- Needed: 5,000 a year, one for each water pump.
- The part seals the joint between the pump's outlet flange and the threaded counterflange bolted on top of it.
- Both flanges are flat-faced and 140 mm across. Four M16 bolts pass through 18 mm holes on a 100 mm circle, centred on the outlet.
- The pump's flange is only 14 mm thick and must not be bent by its bolts.
- A screwed pipe end, 42 mm across, may pass through the joint into a 43 mm recess in the pump's flange.
- Each bolt is tightened to 40 N·m, which clamps with about 40/(0.2 × 0.016) = 12.5 kN.
- Clean water at up to 10 bar and 70 °C inside; plant room or sheltered outdoor site outside.

Two flat iron faces must seal at 10 bar without the bolts bending a thin flange. The gasket is cut with a steel-rule die from 3 mm EPDM sheet, a rubber that stands hot water. A flat shape needs no mould.

- **Full face:** it reaches out to 138 mm, 1 mm inside the flange's rim, and the bolts pass through it. A ring that ended inside the bolt circle would leave the flange unsupported under the bolts, and they would bend it over the ring's edge.
- **Bore:** 43 mm matches the recess and clears the 42 mm pipe end.
- **Holes:** four of 18 mm on 100 mm, as in the flanges.
- **Pressure on the rubber:** four bolts give 50 kN on about 12,500 mm², or 4 N/mm². That is four times the water's pressure.
- **Thickness:** I allow for the 3 mm sheet to settle to about 2.4 mm, a squeeze of 20%, which takes up unevenness in the faces.

CAD program (CadQuery, mm):

```python
"""Outlet gasket."""

import cadquery as cq

OUTLET = dict(rim=140, circle=100, recess=(43, 5), sheet=3)
FLANGE_HOLE = 18


def make_ring(bore, outside, height):
    return cq.Workplane("XY").circle(outside / 2).circle(bore / 2).extrude(height)


port = OUTLET

gasket = (
    make_ring(port["recess"][0], port["rim"] - 2, port["sheet"])
    .faces(">Z")
    .workplane(origin=(0, 0, 0))
    .polarArray(port["circle"] / 2, 45, 360, 4)
    .hole(FLANGE_HOLE)
)

result = gasket
```
